The rear ball bearing of a servo motor fixes the shaft endwise. This piece keeps its outer ring in the housing.
- Bearing 20 × 47 × 14 mm. Its outer ring stands 0.2 mm proud of the housing face and may be up to 0.12 mm narrower than nominal. The ring's inner edge is 38.5 mm across; the bearing's shield inside that must not be touched.
- A nut and washer, up to 33 mm across, turn in the middle at up to 6000 rpm.
- Housing: three M4 threads, 9 mm deep, on a radius of 30 mm, 120° apart.
- Midway between them, on a radius of 40 mm, stand three screw heads 8.5 mm across.
- Axial load: up to 400 N, away from the housing.
- 20,000 a year.

A flat ring does the whole job, so it is stamped from 2.5 mm S355, holes first and then the blank, and zinc-plated.

The bore is 41 mm. That laps the outer ring by 3 mm all round, stays clear of the bearing's shield and leaves 4 mm to the turning washer. The outside is 71 mm, which gives the screw holes 3.2 mm of edge and just passes the neighbouring screw heads, by 0.25 mm.

Because the ring stands proud, the plate always presses on the bearing before it meets the housing, even with the narrowest bearing, which still stands 0.08 mm out. Three M4 screws at 1 Nm clamp with about 1 / (0.2 × 0.004) = 1250 N each, far above the 133 N that each has to hold. The 4.5 mm holes leave them free to find their threads.

The model, in FreeCAD:

```python
"""Bearing retainer."""

import math
import FreeCAD as App
import Part
from FreeCAD import Vector

CLEARANCE = {3: 3.4, 4: 4.5, 5: 5.5, 6: 6.6, 8: 9}
RETAINER_D = 71
RETAINER_BORE = 41
RETAINER_T = 2.5
RETAINER_R = 30


def turned(point, degrees):
    c, s = math.cos(math.radians(degrees)), math.sin(math.radians(degrees))
    return point[0] * c - point[1] * s, point[0] * s + point[1] * c


def ring(point, count, start=0):
    return [turned(point, start + 360 * k / count) for k in range(count)]


RETAINER_SCREWS = ring((RETAINER_R, 0), 3, 30)

retainer = Part.makeCylinder(RETAINER_D / 2, RETAINER_T)
bore = Part.makeCylinder(RETAINER_BORE / 2, RETAINER_T + 2, Vector(0, 0, -1))
screws = [
    Part.makeCylinder(CLEARANCE[4] / 2, RETAINER_T + 2, Vector(x, y, -1))
    for x, y in RETAINER_SCREWS
]
retainer = retainer.cut([bore] + screws)

result = retainer
Part.show(result)
```
